Our microscope has a 32 mm barrel with a shoulder 33.6 mm in diameter, but the ring that has to carry it is bored 50 mm, so we need a piece between the two. The ring is 62 mm outside and 15 mm high. Taking its top face as datum, an M4 thumb screw comes in radially 7.5 mm below it, and should end up clamping the barrel itself. The microscope weighs about 110 g, stands upright on its shoulder and gets lifted out now and then, so it should drop in easily and always sit square. Nothing may stand out below the ring. Sixty a year, used indoors.

A flanged bush does it. The flange is 62 mm across, to match the ring, and 2.5 mm thick; it rests on the ring's top and carries the barrel's shoulder. The spigot below is 49.9 mm in diameter and 14 mm long, so it ends 1 mm above the ring's underside. A small taper at its foot helps it in.

The bore is 32.1 mm, which lets the barrel drop in by hand. Over the full 16.5 mm that 0.1 mm of play could lean the barrel by 6 mrad, but the thumb screw always pushes it against the same side.

The screw passes through a plain 4.5 mm hole in the spigot. One screw therefore clamps the barrel and keeps the adapter from turning or lifting out. Spigot and bore are turned in one chucking so that they are concentric, from 6061-T6, then anodised black. The cross hole is drilled in a jig.

The part in build123d (millimetres):

```python
"""Microscope adapter."""

from build123d import *

X = Vector(1, 0, 0)
Z = Vector(0, 0, 1)
CUT = Mode.SUBTRACT
CLEAR = {2: 2.4, 2.5: 2.9, 3: 3.4, 4: 4.5, 5: 5.5, 6: 6.6, 10: 11}  # ISO 273
RING_D, RING_BORE, RING_UNDER, RING_TOP = 62, 50, 259, 274
RING_SCREW_Z = (RING_UNDER + RING_TOP) / 2
ADAPTER_T = 2.5
BARREL_D = 32


def seat(at, out=Z):
    """A place whose z points along out."""
    return Location(Plane(origin=at, z_dir=out))


def outline(*corners):
    """A polygon through corners (u, v) or (u, v, radius)."""
    area = sum(a[0] * b[1] - b[0] * a[1] for a, b in zip(corners, corners[1:] + corners[:1]))
    with BuildSketch() as sketch:
        Polygon(*[c[:2] for c in corners[:: 1 if area > 0 else -1]], align=None)
        for u, v, radius in (c for c in corners if len(c) == 3 and c[2]):
            fillet(sketch.vertices().sort_by_distance((u, v, 0))[0], radius)
    return sketch.sketch


def turned(*profile, mode=Mode.ADD):
    """Revolves corners (r, z) about z."""
    revolve(Plane.XZ * outline(*profile), Axis.Z, mode=mode)


def drill(places, along, d, depth):
    with Locations(*[seat(at, along) for at in places]):
        Cylinder(d / 2, depth, align=(Align.CENTER, Align.CENTER, Align.MIN), mode=CUT)


r, bore, depth = RING_BORE / 2 - 0.05, BARREL_D / 2 + 0.05, RING_TOP - RING_UNDER - 1
with BuildPart() as adapter:
    turned(
        (bore, -depth), (r - 0.5, -depth), (r, 0.5 - depth), (r, 0), (RING_D / 2 - 0.6, 0), (RING_D / 2, 0.6), (RING_D / 2, ADAPTER_T, 0.8),
        (bore, ADAPTER_T)
    )
    drill([(0, 0, RING_SCREW_Z - RING_TOP)], X, CLEAR[4], RING_D)

result = adapter.part
```
